- Two of these stand upright in a robot's neck, 40.6 mm apart, and carry the shaft on which its 2 kg head nods.
- Datum: the shaft's axis.
- Bearing: 16 mm outside, 5 mm wide, with an 18 mm flange.
- Mounting: three sleeves with 7.97 mm spigots, 3.5 mm long. They lie 200 mm below the axis (10 mm behind it and 20 mm before) and 145 mm below (20 mm before).
- Gearmotor on one plate, circuit board on the other, with one hole pattern: on a line leaning back 10 degrees from straight down, four holes 14 mm either side, at 27 and 69 mm, for the motor's M4 screws and for the board's M3 standoffs, which are pressed into 4.2 mm holes. The motor's 8 mm shaft passes through at 36 mm, and its pinion starts 4 mm inside the plate.
- A 5 mm pin in the head's arm circles at 16 mm. It must be stopped at 17 degrees below level and 42 above.
- Room: within 30 mm of the axis at the top; 76 mm below it, 10 mm before and 40 mm behind.
- Loads: 35 N sideways at the axis; 6 N m against the stops.
- 4,000 a year.

All the interfaces lie in one plane, so this is a flat plate. One hole pattern serves motor and board, so the same part fits both sides.

A sideways push bends it about its thin direction. At the narrow neck, about 39 mm wide and 88 mm below the axis, 35 N gives 3,080 N mm on 105 mm³, or 29 MPa. The most is at the upper sleeve's seat, 145 mm below the axis: 5,075 N mm on 139 mm³, or 37 MPa, far below the 235 MPa at which S235 yields. The axis moves about 0.7 mm. Aluminium of the same 4 mm would move three times as far, so I choose steel S235.

The outline is wide at the sleeves, drawn in at the neck, and rounded at the top with 20 mm corners to stay inside the shell.

An arc slot, 5.3 mm wide, stops the head's pin. At 6 N m the pin presses with 375 N, or 25 MPa on the 3 mm of the slot's end that it reaches.

Laser edges are too rough for bearings. The bearing seat (15.99 mm) and the three 8 mm spigot seats are reamed in one jig, and plugged during zinc plating.

CAD program (FreeCAD, mm):

```python
"""Yoke plate. Drawn flat: x points forward and y up, with the shaft's axis at x = 10, y = 800."""

import FreeCAD as App
import Part
from FreeCAD import Vector

PARTING = 10
PIVOT = (0, PARTING, 800)
TILT_DOWN = -15
TILT_UP = 40
OVERTRAVEL = 2
SPINE = (40, 60)
SPINE_Y = 15
SPINE_FRONT, SPINE_REAR = SPINE_Y + SPINE[1] / 2, SPINE_Y - SPINE[1] / 2
YOKE_T = 4
YOKE_R = 24
YOKE_BOLTS = [(0, 600), (30, 600), (30, 655)]
SPIGOT_SEAT = 8
YOKE_EDGE = [(SPINE_REAR, 588), (SPINE_FRONT, 588), (SPINE_FRONT, 668), (16, 712), (PARTING + YOKE_R, 792), (PARTING + YOKE_R, 824), (PARTING - YOKE_R, 824), (PARTING - YOKE_R, 785), (-25, 722), (SPINE_REAR, 680)]
MOTOR_LEAN = 10
MODULE = 1
GEAR_TEETH = 48
PINION_TEETH = 24
CENTRES = MODULE * (GEAR_TEETH + PINION_TEETH) / 2
MOTOR_HOLES = [(u, v) for u in (-14, 14) for v in (9 - CENTRES, -33 - CENTRES)]  # the 5840 worm gearbox's four M4
BEARING_D = 16
BEARING_SEAT = BEARING_D - 0.01  # M7, kept free of zinc
STOP_PIN_R = 16
STANDOFF_D = 4.2
DOWEL_D = 5


def holes(places, d):
    """Round holes through the plate."""
    return [Part.makeCylinder(d / 2, YOKE_T, Vector(x, y, 0)) for x, y in places]


def turned(u, v, angle):
    """The point (u, v) from the tilt axis, turned about it by an angle in degrees."""
    return Vector(PIVOT[1], PIVOT[2], 0) + App.Rotation(Vector(0, 0, 1), angle).multVec(Vector(u, v, 0))


def leaned(u, v):
    """The drawing's x and y of a place on the motor's line, which leans back from the tilt axis."""
    place = turned(u, v, -MOTOR_LEAN)
    return place.x, place.y


def arc_slot(r, width, start, end):
    """A round-ended slot through the plate, along an arc about the tilt axis."""
    w = width / 2
    middle = (start + end) / 2
    edges = [
        Part.Arc(turned(r + w, 0, start), turned(r + w, 0, middle), turned(r + w, 0, end)).toShape(),
        Part.Arc(turned(r + w, 0, end), turned(r, w, end), turned(r - w, 0, end)).toShape(),
        Part.Arc(turned(r - w, 0, end), turned(r - w, 0, middle), turned(r - w, 0, start)).toShape(),
        Part.Arc(turned(r - w, 0, start), turned(r, -w, start), turned(r + w, 0, start)).toShape(),
    ]
    return Part.Face(Part.Wire(edges)).extrude(Vector(0, 0, YOKE_T))


def upright_edges(shape):
    """The edges through the plate's thickness."""
    return [e for e in shape.Edges if abs(e.CenterOfMass.z - YOKE_T / 2) < 0.01]


outline = Part.makePolygon([Vector(x, y, 0) for x, y in YOKE_EDGE + YOKE_EDGE[:1]])
plate = Part.Face(outline).extrude(Vector(0, 0, YOKE_T))
plate = plate.makeFillet(YOKE_R - 4, [e for e in upright_edges(plate) if e.CenterOfMass.y > 823])
plate = plate.makeFillet(8, [e for e in upright_edges(plate) if e.CenterOfMass.y < PIVOT[2]])

cuts = holes([PIVOT[1:]], BEARING_SEAT)  # for an F688 bearing
cuts += holes([leaned(0, -CENTRES)], 14)
cuts += holes([leaned(u, v) for u, v in MOTOR_HOLES], STANDOFF_D)
cuts += holes(YOKE_BOLTS, SPIGOT_SEAT)
cuts.append(arc_slot(STOP_PIN_R, DOWEL_D + 0.3, TILT_DOWN - OVERTRAVEL + 0.5, TILT_UP + OVERTRAVEL - 0.5))

result = plate.cut(cuts)
Part.show(result)
```
